Two tines of a small grapple are joined by this part, which also takes the drive. Yearly need: 2,000.

In mm from the jaw's pivot, x toward the back, y up; all pins are 5.95 mm:
- Pivot pin: 19 mm between the rings beside it; 0.4 mm of side play.
- Drive pin at (13.8, -43), in a fork 13 mm wide: 100 N from any side.
- Coupling pin at (-15, 1.5), between links 8.9 mm apart: up to 375 N.
- Tines: inner faces 15.2 mm apart, with 7.5 mm counterbores 1.5 mm deep at (-1.2, -14) and (-1.2, -53.7). M3 screws clamp them; the counterbores take the shear.
- Open stop: the links' flat backs, 6.8 mm long, land centred on (-3.5, 4.1), pushing 44 degrees below +x. They lie 4.45 to 6.45 mm either side of the middle and press with about 700 N in all.

Low weight; wet sand.

Five joints at different widths suit a casting, and A380 aluminium keeps it light. I run one spine from the coupling eye over the pivot and upper tine screw, out to the drive lug and back to the lower screw. The drive then enters the spine directly.

The lug is 45.2 mm from the pivot, so 100 N gives 4.5 N m. The neck below the pivot is 9 mm deep and 8.5 mm thick: 4,500 / 115 = 39 MPa.

The pivot boss is faced to 18.6 mm and the lug to 12.5 mm. At the tine screws, 7.45 mm spigots measure 18.2 mm over their ends and fill the counterbores, so the screws only clamp.

For the stop, a pad 14 mm long crosses the spine beside the pivot boss. Its two flats are milled, because cast draft would put the load on an edge. Contact is 6.8 x 2 x 2 = 27 mm², or 26 MPa.

The model, in CadQuery:

```python
"""Jaw carrier. The origin is the upper tine screw, midway between the tines; the jaw's pivot, from which the brief measures, is at PIVOT."""

import math
import cadquery as cq

BORE = 6
SIDE_PLAY = 0.4         # of each jaw between the plates; 0.1 to 0.5 with their paint and every width at its limit
LEAD_IN = 0.3           # chamfer at the mouth of a bore, or on the end of a spigot
SLIP = 0.05             # comes off each spigot
M3_CLEAR = 3.4
HEAD_GAP = 25           # between the two plates that carry the pivot pin, outside the rings
PIVOT_B = (0, 0)
PIVOT_C = (26.8, 1.7)
RELIEF = 0.2            # between a spigot's shoulder and the painted face round its socket
RING_L = 3
PILOT_D = 7.5           # the tines' counterbores round the tie screws, bare of paint: they locate the carrier and take the shear
PILOT_DEPTH = 1.5
TWO_GAP = 15.2
TINE_T = 8.5
TIE_PITCH = 39.7
TIES = [(0, 0), (0, -TIE_PITCH)]
PIVOT = (1.2, 14)       # of either jaw
LEVER_EYE = (2, 28)
EYE_R = 4.75
DRAFT = 1.5
EDGE_R = 0.4
BLEND_R = 1             # in the corners of recesses and necks
BOSS_BLEND = 0.8        # at the roots of the carrier's bosses
STOCK = 0.4             # on faces that are milled
COUPLING_EYE, LUG = (-13.8, 15.5), (15, -29)
KNEE = (13.5, -29.5)    # where the spine turns, inside the lug
STRUT_W, CRANK_R, CARRIER_HUB_R = 7.5, 3, 5.6
NECK_W = 9              # between the pivot and the upper tie, where the jaw's whole moment passes
PIVOT_BOSS_D, PIVOT_BOSS_L = 10, HEAD_GAP - 2 * RING_L - SIDE_PLAY
TIE_BOSS_D, TIE_BOSS_L = 9.5, TWO_GAP - 2 * RELIEF
TIE_SPIGOT_L = TWO_GAP + 2 * PILOT_DEPTH        # over both spigots of a tie boss
LUG_L = 12.5
PAD_W, PAD_T, PAD_L = 7.5, 4, 14    # the open stop: a flat each side of the spine, which takes a link's back at 26 MPa when the actuator stalls
CROWN = (3.8, 6.5)
THREE_LEAN = 22.9
TWO_LEAN = 30.1
OPEN = 34


def polar(centre, radius, angle):
    a = math.radians(angle)
    return (centre[0] + radius * math.cos(a), centre[1] + radius * math.sin(a))


def heading(a, b):
    return math.degrees(math.atan2(b[1] - a[1], b[0] - a[0]))


def placed(at, angle=0):
    """A place in the plane of the jaw, turned about z."""
    return cq.Location(cq.Vector(*at), cq.Vector(0, 0, 1), angle)


def drafted(outline, length):
    """A cast slab that is widest at the die's parting, midway."""
    half = cq.Workplane("XY").placeSketch(outline).extrude(length / 2, taper=DRAFT)
    return half.mirror("XY", union=True)


def lead_ins(d, length, size=LEAD_IN):
    """A through hole with a chamfer at each mouth, to be taken away."""
    r, high = d / 2, length / 2
    return (
        cq.Workplane("XZ")
        .polyline([(0, -high - 0.2), (r + size + 0.2, -high - 0.2), (r, -high + size),
                   (r, high - size), (r + size + 0.2, high + 0.2), (0, high + 0.2)])
        .close()
        .revolve(360, (0, 0, 0), (0, 1, 0))
    )


def boss(d, length):
    """A round cast boss with flat ends."""
    r, high = d / 2, length / 2
    end_r = r - high * math.tan(math.radians(DRAFT))
    return (
        cq.Workplane("XZ")
        .polyline([(0, -high), (end_r, -high), (r, 0), (end_r, high), (0, high)])
        .close()
        .revolve(360, (0, 0, 0), (0, 1, 0))
    )


def spigot(d, length):
    """A plain round about the origin, with a lead-in at each end."""
    return cq.Workplane("XY").cylinder(length, d / 2).edges("%CIRCLE").chamfer(LEAD_IN)


FACED_BOSSES = [(PIVOT, PIVOT_BOSS_D, PIVOT_BOSS_L), (LUG, 2 * EYE_R, LUG_L)]
CARRIER_BORES = [(COUPLING_EYE, TINE_T), (PIVOT, PIVOT_BOSS_L), (LUG, LUG_L)]

TO_PIVOT = placed((-PIVOT[0], -PIVOT[1]))
THREE = cq.Location(cq.Vector(*PIVOT_B), cq.Vector(0, 1, 0), 180) * placed((0, 0), THREE_LEAN) * TO_PIVOT
TWO = placed(PIVOT_C, TWO_LEAN) * TO_PIVOT
PIN_D_AT = (THREE * placed(LEVER_EYE)).toTuple()[0][:2]
PIN_E_AT = (TWO * placed(COUPLING_EYE)).toTuple()[0][:2]
COUPLING_L = math.dist(PIN_E_AT, PIN_D_AT)


def pad_place():
    """The middle of a coupling link's back with the jaws open, in the carrier's coordinates; y points into the pad."""
    eye = polar(PIVOT_C, math.dist(PIVOT, COUPLING_EYE), heading(PIVOT_C, PIN_E_AT) + OPEN)
    reach, lever = math.dist(eye, PIVOT_B), math.dist(PIVOT, LEVER_EYE)
    fold = math.degrees(math.acos((reach ** 2 + COUPLING_L ** 2 - lever ** 2) / (2 * reach * COUPLING_L)))
    return placed(COUPLING_EYE, heading(PIVOT_B, eye) - fold - TWO_LEAN - OPEN) * placed((-COUPLING_L / 2, CROWN[1]))


def crank(spine, widths, corner):
    """The outline of two struts that meet at an angle, with a fillet in the corner between them."""
    outline = cq.Sketch()
    for a, b, width in zip(spine, spine[1:], widths):
        middle = ((a[0] + b[0]) / 2, (a[1] + b[1]) / 2)
        outline = outline.push([middle]).slot(math.dist(a, b), width, heading(a, b)).reset()
    return outline.clean().vertices(cq.selectors.NearestToPointSelector(corner)).fillet(CRANK_R).reset()


def carrier_body():
    """A cranked spine from the coupling eye over the pivot, the upper tie and the lug to the lower tie."""
    upper = crank([COUPLING_EYE, PIVOT, TIES[0]], (2 * EYE_R, NECK_W), polar(PIVOT, STRUT_W, 220))
    lower = crank([TIES[0], KNEE, TIES[1]], (STRUT_W, STRUT_W), polar(KNEE, STRUT_W, 167))
    body = (
        drafted(upper, TINE_T)
        .union(boss(2 * CARRIER_HUB_R, TINE_T).translate((*PIVOT, 0)))
        .union(drafted(lower, TINE_T))
        .faces("<Z or >Z").edges().fillet(EDGE_R)
    )

    pad = cq.Workplane("XY").rect(PAD_W, PAD_T).val()
    pad = pad.fillet2D(BLEND_R, pad.Vertices()).moved(pad_place() * placed((0, PAD_T / 2 - STOCK)))
    body = body.union(drafted(cq.Sketch().face(pad), PAD_L))
    for at, d, length in FACED_BOSSES:
        body = body.union(boss(d, length).translate((*at, 0)))
    for at in TIES:
        body = body.union(boss(TIE_BOSS_D, TIE_BOSS_L).translate((*at, 0)))

    up = cq.Vector(0, 0, 1)
    rims = [cq.Wire.makeCircle(EYE_R, cq.Vector(*LUG), up),
            *(cq.Wire.makeCircle(TIE_BOSS_D / 2, cq.Vector(*at), up) for at in TIES), pad]
    for rim in rims:
        roots = []
        for f in body.faces("|Z").vals():
            if abs(abs(f.Center().z) - TINE_T / 2) > 1e-4:
                continue
            for e in f.Edges():
                points = [e.positionAt(t) for t in (0, 0.5, 1)]
                if e.Length() > BOSS_BLEND and all(
                    rim.distance(cq.Vertex.makeVertex(p.x, p.y, 0)) < EDGE_R / 2 for p in points
                ):
                    roots.append(e)
        body = body.newObject(roots).fillet(BOSS_BLEND)
    return body


part = carrier_body()
# the stop's two flats are milled square, free of draft
for side in (1, -1):
    mill = cq.Workplane("XY").box(PAD_W + 2 * BOSS_BLEND, PAD_T, PAD_L).val()
    part = part.cut(cq.Workplane(obj=mill.moved(pad_place() * placed((0, -PAD_T / 2, side * (TINE_T + PAD_L) / 2)))))
for at, length in CARRIER_BORES:
    part = part.cut(lead_ins(BORE, length).translate((*at, 0)))
for at in TIES:
    part = part.union(spigot(PILOT_D - SLIP, TIE_SPIGOT_L).translate((*at, 0)))
    part = part.cut(lead_ins(M3_CLEAR, TIE_SPIGOT_L).translate((*at, 0)))

result = part
```
